Six of these per isolator, 600,000 a year, press copper conductors of 4 to 25 mm² onto the floor of a 7 mm tunnel in a brass block, turned by a flat screwdriver to 2.5 N m. The block has 5.5 mm of M6 x 1 thread above the tunnel, whose floor lies 12.5 mm below the block's top; over four of the six, a plastic tube with a bore of 7.36 mm at its narrowest rises 11 mm from that top, and the live screw must stay inside it even when backed right out of the tunnel for wiring. The box is sealed but hangs outdoors, at −25 to +40 °C.

Two limits set the length: the screw must reach the thinnest wire, yet not rise out of its tube.

- **Length.** 13 mm under the head is more than the 12.5 mm down to the tunnel's floor. The tunnel is round, though, so the chamfered end lands on its sides with the flat still about 0.7 mm above the floor. The gap left there has a section of about 2.2 mm², too little for a 4 mm² wire, so a thin wire is clamped too. Backed out of the tunnel, the screw still sits in the 5.5 mm of thread and stands up 7.5 mm. With a 2.5 mm head that makes 10 mm, 1 mm below the tube's mouth.
- **Head.** At 7 mm it passes the 7.36 mm bore. A slot 1.2 mm wide and 1.5 mm deep runs right across and leaves 1 mm of head under it.
- **Point.** A 1 mm chamfer leaves a flat of 4 mm, which presses the strands instead of cutting between them.

Brass C260 is ductile enough to be cold headed and to have its thread rolled, which suits 600,000 a year. Against a brass block it also forms no galvanic pair.

CAD program (CadQuery, mm):

```python
"""Clamp screw."""

import cadquery as cq

CLAMP_D = 6
CLAMP_L = 13
CLAMP_HEAD_D, CLAMP_HEAD_H, CLAMP_SLOT, CLAMP_CHAMFERS = 7, 2.5, (1.2, 1.5), (0.4, 1)

screw = (
    cq.Workplane("XY")
    .circle(CLAMP_HEAD_D / 2)
    .extrude(CLAMP_HEAD_H)
    .faces(">Z")
    .chamfer(CLAMP_CHAMFERS[0])
    .faces("<Z")
    .workplane()
    .circle(CLAMP_D / 2)
    .extrude(CLAMP_L)
    .faces("<Z")
    .chamfer(CLAMP_CHAMFERS[1])
    .faces(">Z")
    .workplane()
    .rect(CLAMP_HEAD_D + 1, CLAMP_SLOT[0])
    .cutBlind(-CLAMP_SLOT[1])
)

result = screw
```
